Load fixtures are screwed to the top of a transport vehicle with M8 screws, one at each of two points. We need the threaded fixing point, 300 a year.

The deck is 6 mm painted steel with a 14.5 mm hole at each point, and it can be reached from below before it is fitted. Fixtures are changed often, so paint would not last on the thread's rim. Live controls lie underneath: no screw, swarf or water may get through, and nothing may hang more than 30 mm below the deck's top face. Above it, 5 mm is allowed.

In a hard stop the 300 kg load pushes sideways with up to 570 N, and one point may have to take all of it.

Six millimetres of deck is too thin for a much-used M8 thread, and a through hole would open onto the controls. A blind bush solves both. It is turned from 304 stainless bar, which needs no paint where fixtures rub.

A 20 mm head, 2.5 mm high, rests on the deck. Below it the body has an M14 × 1.5 thread for a thin nut underneath and ends 20 mm under the deck's top. The M8 thread is 12 mm deep, and the drill stops with about 4 mm of metal left.

The outer thread starts after a 3 mm undercut, which lies inside the deck, so the nut still finds full thread. The undercut is the weakest section: 11.8 mm outside and 8 mm inside give 59 mm², and 570 N makes 10 MPa in shear. The push comes at the head's top, 5.5 mm above the undercut's lower end, so it also bends the bush: 3.1 N m on a section modulus of 127 mm³ makes 25 MPa. 304 yields at about 200 MPa. The head is plain round; an M8 screw run down tight in the bore can hold the bush while the nut is tightened.

Water would creep under a bare head and down the 14.5 mm hole, so the head is bedded on a full ring of sealant, on the 2.75 mm ledge round the hole. On a dry thread, a fixture screw that sticks could turn the round bush loose, and the nut would drop onto the live controls. So the M14 thread is secured with a thread-locking adhesive that cures on stainless steel: the nut then turns with the bush, not off it. A bush that has turned may have torn its sealant, and must be bedded afresh with the deck off.

Both are applied before the deck is fitted. The M8 screw that holds the bush stays in until the adhesive has cured, as it could loosen the bush on its way out.

CAD program (CadQuery, mm):

```python
"""Deck bush. An M8 fixing point for a load fixture."""

import cadquery as cq

BUSH_D, BUSH_HEAD, BUSH_HEAD_H = 14, 20, 2.5  # fitted with sealant under the head and thread-locking adhesive on the M14 thread
BUSH_L, BUSH_TAP, BUSH_DRILL = 20, 12, 17  # blind, as the controls lie under it
RELIEF = 3
CHAMFER = 1

# radius and height of each corner of the half section
DECK_BUSH = [
    (0, -BUSH_L),
    (BUSH_D / 2 - CHAMFER, -BUSH_L),
    (BUSH_D / 2, -BUSH_L + CHAMFER),
    (BUSH_D / 2, -RELIEF),
    (BUSH_D / 2 - 1.1, -RELIEF),
    (BUSH_D / 2 - 1.1, 0),
    (BUSH_HEAD / 2, 0),
    (BUSH_HEAD / 2, BUSH_HEAD_H - CHAMFER),
    (BUSH_HEAD / 2 - CHAMFER, BUSH_HEAD_H),
    (4, BUSH_HEAD_H),
    (4, BUSH_HEAD_H - BUSH_TAP),
    (3.4, BUSH_HEAD_H - BUSH_TAP),
    (3.4, BUSH_HEAD_H - BUSH_DRILL),
    (0, BUSH_HEAD_H - BUSH_DRILL - 1.2),
]

bush = cq.Workplane("XZ").polyline(DECK_BUSH).close().revolve(360, (0, 0, 0), (0, 1, 0))

result = bush
```
